Small part, but it sits in the culture: a stopper for the gas distributor of a bioreactor. The distributor is a forked tube, 8 mm outside and 6 mm inside, with two open ends cut square. Each end must be closed for good, gas-tight and with no gap where culture could lodge.

Taking the tube's end face as datum, the nearest gas hole is 4 mm back along the tube. It is 0.5 mm wide and must stay open. Beyond the end there is 15 mm of free space.

Gas pressure is 0.5 bar at most. The part spends a week at a time in culture at 37 °C, and is steamed at 121 °C and washed with detergent and ethanol between runs. With two in each reactor, we need 400 a year.

Pressure sets nothing here: 0.05 MPa on a 6 mm bore is 1.4 N. What matters is a joint without a crevice, so the stopper is made to be TIG-welded. It is 316L, which bears culture and steam and can be welded to stainless tube.

- **Spigot:** 5.9 mm across, it centres the stopper in the 6 mm bore. It is only 0.5 mm long, so that the weld melts it in. A longer one would leave a narrow gap behind the weld. It also ends well short of the gas hole, 4 mm away.
- **Rim:** 8 mm across, level with the tube's outside. It is straight for 1 mm beside the weld.
- **Outer face:** 2 mm from the joint, with a 1 mm chamfer in place of a sharp edge.

The part is round throughout, so it is turned from bar and tumbled to remove burrs.

The model, in OpenSCAD:

```openscad
// Fork end.

$fn = 96;

M14_TUBE = 8;
TUBE_PLAY = 0.1;
TUBE_WALL = 1;
STOPPER_H = 2;
STOPPER_L = 0.5;

// Half section inside a profile that runs from one end to the other.
module half(profile) {
    polygon(concat(
        [[0, profile[0][1]]],
        profile,
        [[0, profile[len(profile) - 1][1]]]
    ));
}

STOPPER_R = M14_TUBE / 2 - TUBE_WALL - TUBE_PLAY / 2;
STOPPER = [
    [STOPPER_R, -STOPPER_L],
    [STOPPER_R, 0],
    [M14_TUBE / 2, 0],
    [M14_TUBE / 2, STOPPER_H - 1],
    [M14_TUBE / 2 - 1, STOPPER_H]
];

rotate_extrude() half(STOPPER);
```
